Between a horizontal beam and the swivel flange above it, this part carries a suction foot and leads its air up. Its lower end stands on the beam's top face (datum), which is 40 mm wide with 3 mm rounded edges and a 2 mm wall; the flange, 3 mm thick, lies 39 mm higher, and both have a 40.2 x 30 mm opening with 3 mm corners, its length along the beam. Expect 800 N of pull, or 200 N sideways acting 118 mm below the datum, with air from two 23 mm bores at 550 mbar, alkaline washing and 400 pieces a year.

The part is a short duct that also takes bending, so I cut it from 40 x 40 x 2 mm square tube in 304. The sideways load acts 157 mm below the flange: 31 N m on a section modulus of 3,540 mm³ is 9 MPa. Round tube would fit the rectangular openings badly.

Both ends are milled to leave two tabs, 25 mm wide and 2 mm high, in line with the walls that cross the beam. They span 40 mm in the 40.2 mm openings, so the neck is placed and square to the beam before welding. Tabs of 2 mm fill the beam's wall and stay below the flange's top.

Between the tabs, 36 x 30 mm stays open: 1,080 mm², more than the 831 mm² of the two bores.

The two walls along the beam stand over its rounded edges, so the weld has to fill a groove there.

CAD program (build123d, mm):

```python
"""Neck. Two tabs at each end locate and clock it in the beam and in the flange."""

from build123d import *

BEAM = 40
BEAM_R = 3
BEAM_WALL = 2
NECK_H = 39
NECK_TAB_W = 25
NECK_TAB_H = 2

with BuildPart() as neck:
    with BuildSketch():
        RectangleRounded(BEAM, BEAM, BEAM_R)
        RectangleRounded(BEAM - 2 * BEAM_WALL, BEAM - 2 * BEAM_WALL, BEAM_R - BEAM_WALL, mode=Mode.SUBTRACT)
    extrude(amount=NECK_H)
    with Locations((0, 0, NECK_H / 2)), GridLocations(BEAM - BEAM_WALL, 0, 2, 1):
        Box(BEAM_WALL, NECK_TAB_W, NECK_H + 2 * NECK_TAB_H)

result = neck.part
```
